Something has to keep a propeller on its shaft and close off the flow behind its hub. The propeller drives a small unmanned boat, and a pin in the shaft already takes torque and forward thrust. Only the drag of a stopped propeller under tow, about 25 N, pulls it aft.

From the hub's rear face, measured aft: the hub is 42 mm in diameter; the 316 shaft has a right-hand M8 thread to 16 mm, then a plain 6 mm end to 27 mm with a 2.5 mm cross hole at 21 mm. Nothing stands behind it. It stays in sea water for months, must not work loose, and should come off without a puller. Ten a year.

One turned piece can be both nut and fairing. With only 25 N on an M8 thread, plastic is strong enough. Acetal takes up little water, cuts cleanly, and can't corrode on the stainless shaft as a metal nut might.

It starts at the hub's 42 mm, runs straight for 6 mm and then tapers in an ogive to a 3 mm tip, 60 mm long in all. The flow closes gently behind the hub, and there is enough length for the shaft's end.

The M8 thread is 18 mm deep. A 6.8 mm core hole goes on to 29 mm, so the shaft's tip has 2 mm to spare.

To lock it, 2.5 mm holes enter from both sides at 21 mm. Drilled beforehand, they would miss the shaft's hole: on a pitch of 1.25 mm they line up with it only every half turn, and can then lie up to 0.6 mm aft of it. So they are drilled at fitting: the line of the shaft's hole is marked on the hub's rim, the spinner is run up to the hub by hand, the mark is carried over to it, and it is taken off and drilled on that line. It is then run up again until its holes meet the shaft's, and a spring pin is pressed through. Each spinner fits only its own shaft. The model shows the piece as it is turned, without these holes. To remove it, the pin is driven out and the spinner unscrews by hand.

The model, in build123d:

```python
"""Spinner. The propeller's nut, of acetal, which doesn't corrode on the shaft. It is run up by hand until its hole, drilled to suit at fitting, meets the shaft's, and pinned. z runs aft, and the hub's rear face lies on z = 146."""

import math
from collections import namedtuple
from build123d import *

Z = Vector(0, 0, 1)
PITCH = {3: 0.5, 4: 0.7, 5: 0.8, 6: 1, 8: 1.25, 10: 1.5, 12: 1.5, 16: 1.5, 24: 1.5, 25: 1.5}  # from M12 they are gland threads
CLEAR = {3: 3.4, 4: 4.5, 5: 5.5, 6: 6.6, 8: 9, 10: 11}
PROP_SHAFT_END = 173
HUB_D = 42
HUB_Z = (106, 146)
SPINNER_L = 60
Drilled = namedtuple("Drilled", "at along d depth kind lead", defaults=("plain", 0))


def at(point, way=Z, x=None):
    """The place at point whose z axis runs along way."""
    return Plane(origin=point, x_dir=x, z_dir=way).location


def turned(profile):
    """A half section of (r, z) points revolved about z; a third number is the radius of the arc that leads to that point."""
    with BuildPart() as part:
        with BuildSketch(Plane.XZ):
            with BuildLine():
                for a, b in zip(profile, [*profile[1:], profile[0]]):
                    RadiusArc(a[:2], b[:2], b[2]) if len(b) > 2 else Line(a[:2], b)
            make_face()
        revolve(axis=Axis.Z)
    return part.part


def drill_point(d):
    return d / 2 / math.tan(math.radians(59))


def drill(holes):
    """Cuts drilled holes in the part being built; threads are plain, at their major diameter."""
    tools = []
    for hole in holes:
        r, depth = hole.d / 2, hole.depth
        if hole.kind == "blind":
            core, deep = r - PITCH[hole.d] / 2, depth + 3 * PITCH[hole.d]
            profile = [(r, 0), (r, depth), (core, depth), (core, deep), (0, deep + drill_point(2 * core))]
        elif hole.kind in ("stopped", "stepped"):
            profile = [(r, 0), (r, depth), (0, depth + drill_point(hole.d))]
        elif hole.kind == "sunk":
            head, r = 1.12 * hole.d + 0.1, CLEAR[hole.d] / 2
            profile = [(head, 0), (r, head - r), (r, depth), (0, depth)]
        elif hole.lead:
            profile = [(r + hole.lead, 0), (r, hole.lead), (r, depth), (0, depth)]
        else:
            profile = [(r, 0), (r, depth), (0, depth)]
        tools.append(turned([(0, 0), *profile]).moved(at(hole.at, hole.along)))
    add(tools, mode=Mode.SUBTRACT)


SPINNER_OUTSIDE = [(HUB_D / 2, HUB_Z[1]), (HUB_D / 2, HUB_Z[1] + 6), (1.5, HUB_Z[1] + SPINNER_L, -130)]
SPINNER_THREAD = Drilled((0, 0, HUB_Z[1]), Z, 8, 18, "blind")
SPINNER_CORE = Drilled((0, 0, HUB_Z[1]), Z, 6.8, PROP_SHAFT_END + 2 - HUB_Z[1], "stopped")
# The pin's cross holes, 2.5 wide at z = 167, are left out here: they are drilled at fitting, in line with the shaft's

with BuildPart() as spinner:
    add(turned([(0, HUB_Z[1]), *SPINNER_OUTSIDE, (0, HUB_Z[1] + SPINNER_L)]))
    drill([SPINNER_THREAD, SPINNER_CORE])

result = spinner.part
```
